- Drives the toothed sector that tilts a welding positioner's cradle; turned slowly by hand through a gearbox.
- Sector: 120 teeth, module 3, 20° pressure angle, 205.5 mm between axes.
- Distances along the shaft, from its shoulder: sector teeth from 14.5 to 39.5 mm; shaft end at 38 mm.
- Shaft: 20 mm, with a 6 × 6 × 32 mm key standing 2.5 mm out of it.
- A disc is screwed against the pinion's free end. It must clear the sector's side by at least 2 mm.
- Torque: 39 N m in use, 90 N m when the crank's slip hub lets go.
- Dust, greased teeth.
- 60 needed each year.

The centre distance fixes the count: 2 × 205.5 / 3 − 120 = 17 teeth, about the fewest that can be hobbed at 20° without harmful undercut.

At 90 N m the teeth carry 90 / 0.0255 = 3.5 kN. Over the sector's 25 mm, with a form factor of 0.30, that bends them at about 157 MPa. Few teeth share all the wear, so the steel is 16MnCr5, case-hardened after hobbing and broaching. The bore is ground afterwards to remove distortion.

The teeth are 30 mm wide and overlap the sector by 2.5 mm on each side. That covers small endwise errors and holds the end disc clear of the sector.

A 38 mm hub, 12 mm long, reaches back to the shaft's shoulder and leaves about 6 mm of wall over the keyway. Keyway corners have a 0.5 mm radius against quench cracks.

The part in CadQuery (millimetres):

```python
"""Pinion. Its teeth begin at z = 0; the shaft's shoulder lies at z = -12, and the free end at z = 30."""

import math
import cadquery as cq

MODULE, PINION_TEETH, BACKLASH, ROOT_R = 3, 17, 0.15, 1.3
PINION_W, PINION_BORE, PINION_HUB_D, PINION_HUB = 30, 20, 38, 12
SHAFT_KEY = (6, 6, 32, 3.5)  # DIN 6885 A: width, height, length, depth in the shaft
HUB_KEYWAY = {12: 3.3, 6: 2.8, 5: 2.3}  # DIN 6885: depth in the hub, by width
QUENCH_R = 0.5  # inside corners of hardened pieces


def polar(radius, angle):
    return radius * math.cos(math.radians(angle)), radius * math.sin(math.radians(angle))


def section(points):
    """Half a section through a round piece: (diameter, height) corners."""
    return cq.Workplane("XZ").polyline([(d / 2, z) for d, z in points]).close()


def gear(module, teeth, width, root_radius, backlash=BACKLASH, start=0.0):
    """Involute teeth of 20 degrees, width to each side of z = 0; the first is centred on the angle start."""
    pressure = math.radians(20)
    pitch = module * teeth / 2
    base, tip, root = pitch * math.cos(pressure), pitch + module, pitch - module * 1.25

    def flank(radius, tooth, side):
        roll = math.acos(min(base / radius, 1))
        half = (module * math.pi / 2 - backlash) / (2 * pitch) + math.tan(pressure) - pressure - math.tan(roll) + roll
        return polar(radius, start + 360 * tooth / teeth + side * math.degrees(half))

    outline = cq.Workplane("XY").moveTo(*flank(base, 0, -1))
    for k in range(teeth):
        rise, fall = ([flank(r, k, side) for r in (base, 0.55 * base + 0.45 * tip, tip)] for side in (-1, 1))
        outline = (
            outline.threePointArc(rise[1], rise[2])
            .threePointArc(polar(tip, start + 360 * k / teeth), fall[2])
            .threePointArc(fall[1], fall[0])
            .lineTo(*flank(root, k, 1))
            .lineTo(*flank(root, k + 1, -1))
        )
        if k < teeth - 1:
            outline = outline.lineTo(*flank(base, k + 1, -1))

    return (
        outline.close()
        .extrude(width, both=True)
        .edges("|Z")
        .filter(lambda e: abs(math.hypot(e.Center().x, e.Center().y) - root) < 0.01)
        .fillet(root_radius)
    )


def keyway(bore, key, length, corner=0.2):
    return (
        cq.Workplane("XY")
        .box(bore / 2 + HUB_KEYWAY[key], key, length, centered=(False, True, True))
        .edges("|Z")
        .fillet(corner)
    )


PINION_D = MODULE * (PINION_TEETH + 2)
PINION_OUT = [(PINION_HUB_D - 1, -PINION_HUB), (PINION_HUB_D, 0.5 - PINION_HUB), (PINION_HUB_D, -1), (PINION_HUB_D + 2, 0),
              (PINION_D - 2, 0), (PINION_D, 1), (PINION_D, PINION_W - 1), (PINION_D - 2, PINION_W)]
PINION_IN = [(PINION_BORE + 1, PINION_W), (PINION_BORE, PINION_W - 0.5), (PINION_BORE, 0.5 - PINION_HUB), (PINION_BORE + 1, -PINION_HUB)]

result = (
    section(PINION_OUT + PINION_IN)
    .revolve(360, (0, 0, 0), (0, 1, 0))
    .intersect(gear(MODULE, PINION_TEETH, PINION_W, ROOT_R, start=180))
    .cut(keyway(PINION_BORE, SHAFT_KEY[0], 2 * PINION_W, QUENCH_R))
)
```
